- Job: a cross member that ties the layers of a toy car's bonnet together over its whole width.
- Datum: the middle of the underside.
- Below and above are other blocks on an 8.0 mm grid, two rows by fourteen. Studs are 4.8 mm in diameter and 1.7 mm high, and sockets above expect the same.
- One layer of the system is 3.2 mm high.
- Side fenders limit the width to 112.2 mm.
- The bonnet is carried 16 mm each side of the middle. A finger may press an outer end with 5 N, 40 mm beyond that support; count on no help from other layers.
- Children press blocks on and prise them off many times.
- 120,000 a year.

The grid settles the outline: 111.8 by 15.8 mm, which leaves 0.2 mm in each direction to the neighbours, with 28 studs on top. What is left to design is the underside.

It is hollow, with side walls of 1.54 mm and a 1.1 mm top. Thirteen tubes of 6.6 mm stand between the stud positions. Each stud below is squeezed between walls and tubes by 0.08 mm, and since both can give, the grip stays pleasant. The tubes' 4.74 mm bores also take a stud, so blocks can sit half a pitch off.

A finger at the end bends the plate by 5 × 40 = 200 N mm. Top and walls alone have about 7.3 mm³ at the lower rim, so 27 MPa; ABS takes it and springs back.

It is injection moulded: one half of the mould forms the studs, the other the hollow.

The part in CadQuery (millimetres):

```python
"""Plate 2x14."""

import math
import cadquery as cq

PITCH = 8.0
PLAY = 0.2  # between neighbouring blocks
GRIP = 0.08  # interference of studs between a block's walls and tubes, which both give
SNUG = 0.06  # interference of a stud in a tube's closed bore
DRAFT = 0.6
BEAM_THICK = PITCH - PLAY
BAR = 3.2
STUD = 4.8
STUD_HEIGHT = 1.7
STUD_LEAD = 0.3
PLATE = 3.2
SKIN = 1.1  # top of a plate or tile
SIDE_WALL = (BEAM_THICK - STUD + GRIP) / 2
UNDER_TUBE = PITCH * math.sqrt(2) - STUD + GRIP
UNDER_PIN = BAR
TILE_EDGE = 0.2
PLATES = {f"Plate {b}x{a}": (a, b) for b, a in ((1, 1), (1, 2), (1, 3), (1, 4), (1, 6), (1, 8), (1, 10), (2, 3), (2, 6), (2, 14))}


def grid(count):
    """Stud positions of a row, about its middle."""
    return [(k - (count - 1) / 2) * PITCH for k in range(count)]


def underside_posts(long, wide):
    """Where the tubes of a wide block, or the pins of a narrow one, stand."""
    return [(x, y) for x in grid(long - 1) for y in (grid(wide - 1) or [0])]


def underside(long, wide, depth=PLATE - SKIN, short=0.0):
    """The hollow under a block, which grips studs between its walls and posts."""
    hollow = (
        cq.Workplane("XY")
        .rect(long * PITCH - PLAY - 2 * (SIDE_WALL + short), wide * PITCH - PLAY - 2 * SIDE_WALL)
        .extrude(depth)
    )
    if long > 1:
        posts = cq.Workplane("XY").pushPoints(underside_posts(long, wide))
        if wide > 1:
            tubes = posts.circle(UNDER_TUBE / 2).circle((STUD - SNUG) / 2).extrude(depth)
            hollow = hollow.cut(tubes)
        else:
            hollow = hollow.cut(posts.circle(UNDER_PIN / 2).extrude(depth))
    return hollow


def studs(places, height=PLATE):
    return (
        cq.Workplane("XY", origin=(0, 0, height))
        .pushPoints(places)
        .circle(STUD / 2)
        .extrude(STUD_HEIGHT)
        .faces(">Z")
        .edges()
        .chamfer(STUD_LEAD)
    )


def block(long, wide, studded):
    part = (
        cq.Workplane("XY")
        .rect(long * PITCH - PLAY, wide * PITCH - PLAY)
        .extrude(PLATE, taper=DRAFT)
        .faces(">Z")
        .edges()
        .chamfer(TILE_EDGE)
        .cut(underside(long, wide))
    )
    if studded:
        part = part.union(studs([(x, y) for x in grid(long) for y in grid(wide)]))
    return part


result = block(*PLATES["Plate 2x14"], studded=True)
```
